We need the plunger for a hand pump that feeds a 667 kN workshop press. It moves straight up and down, 58 mm each way, in mineral oil at 0 to 40 °C. Annual quantity: 200.

With the plunger fully down, measure downward from the top of the gland nut:

- 0: the driving eye rests here. It is 12 mm thick, with an M8 thread 16.5 mm deep in its underside.
- 0 to 35: gland nut, 11.2 mm bore.
- 35 to 44: packing for an 11.1 mm rod.
- 44 to 47: neck ring, 11.2 mm bore. The upward stroke must end against it.
- From 47: pump bore, 12.7 mm.
- 174: top edge of the outlet passage, which must stay open.

A leather cup makes the pressure. It is 7 mm high and is held under the plunger's end by a washer and an M4 x 10 screw.

The relief valve opens at 455 bar, which puts 5.8 kN on the plunger. The handle pivot is 28 mm above the eye's underside. With the plunger fully up, the handle's link leans 5.8° and at that pressure also pushes the pivot sideways with 0.56 kN.

Two diameters do the work. The upper rod is 11.1 mm for the packing; the head is 12.64 mm and slides in the 12.7 mm bore. The step between them is the upper stop. It sits 105 mm below the eye, so it meets the neck ring after 105 - 47 = 58 mm.

The head is 52 mm long and guides the plunger. Its end is at 157 mm, and with the cup at 164, so the outlet stays 10 mm clear.

At relief pressure the rod carries 5,764/(π x 11.1²/4) = 60 MPa. Buckling is no concern: with 86 mm from gland to handle pivot, and the top taken as free, it would need π² x 210,000 x 745/(4 x 86²) = 52 kN.

Bending is the greater load. With the plunger up, the link's side push gives 560 x 86/(π x 11.1³/32) = 359 MPa at the gland. The thrust on the bowed rod raises this by 5.8/(52 - 5.8) = 13%, to 404 MPa, so the rod bears 464 MPa in all. Quenched and tempered, 42CrMo4 of this size yields at 900 MPa, 1.9 times as much; untreated bar won't do.

The thrust passes through the rod's end face round the M8 thread, at 5,764/46.5 = 124 MPa. The side push adds 560 x 28/98 = 160 MPa at one edge of that face and would lift the other edge. The thread pulls the plunger up and, screwed up tight, keeps the face shut. An undercut lets the eye seat on that face.

I chose 42CrMo4, quenched and tempered, turned, then ground on both diameters, since packing and bore run on them.

The model, in build123d:

```python
"""Plunger."""

from math import radians, tan
from build123d import *

PLAY = 0.06
POINT = 1 / tan(radians(59))  # height of a drill's point for each mm of radius
M4 = (4, 0.7)
M8 = (8, 1.25)
PUMP_BORE = 12.7
PUMP_ROD = 11.1
GLAND_L = 27
GLAND_HEAD = 8
PACKING_L = 9
RING_T = 3
BOX_L = PACKING_L + RING_T
PLUNGER_L = 157
PLUNGER_END = 14
PUMP_STROKE = 58
PLUNGER_HEAD = PLUNGER_L - GLAND_HEAD - GLAND_L - BOX_L - PUMP_STROKE
Z = Vector(0, 0, 1)
UP = (Align.CENTER, Align.CENTER, Align.MIN)


def hole(at, along, d, depth, tap=None, tap_depth=None, ream=False):
    return {"at": Vector(at), "along": along, "d": d, "depth": depth, "tap": tap, "tap_depth": tap_depth, "ream": ream}


PLUNGER_HOLES = [hole((0, 0, -PLUNGER_L), Z, 3.3, 12, M4, 10)]


def drill(holes):
    for h in holes:
        with Locations(Plane(h["at"], z_dir=h["along"]).location):
            Cylinder(h["d"] / 2, h["depth"], align=UP, mode=Mode.SUBTRACT)
            with Locations((0, 0, h["depth"])):
                Cone(h["d"] / 2, 0, h["d"] / 2 * POINT, align=UP, mode=Mode.SUBTRACT)
            if h["tap"]:
                Cylinder(h["tap"][0] / 2, h["tap_depth"], align=UP, mode=Mode.SUBTRACT)


def rounds(z, *steps, mode=Mode.ADD):
    """Steps of (diameter, length) from z upward."""
    for d, length in steps:
        with Locations((0, 0, z)):
            Cylinder(d / 2, length, align=UP, mode=mode)
        z += length


def rims(part, *circles):
    """The round edges about Z at (diameter, height)."""
    return [e for e in part.edges().filter_by(GeomType.CIRCLE) for d, z in circles if abs(2 * e.radius - d) < 0.01 and (e.arc_center - Z * z).length < 0.01]


stock = 0

with BuildPart() as plunger:
    rounds(-PLUNGER_L, (PUMP_BORE - PLAY, PLUNGER_HEAD), (PUMP_ROD + 2 * stock, PLUNGER_L - PLUNGER_HEAD), (6.2, 2.5), (M8[0], PLUNGER_END - 2.5))
    chamfer(rims(plunger, (PUMP_BORE - PLAY, -PLUNGER_L), (M8[0], PLUNGER_END)), 0.8)
    drill(PLUNGER_HOLES)

result = plunger.part
```
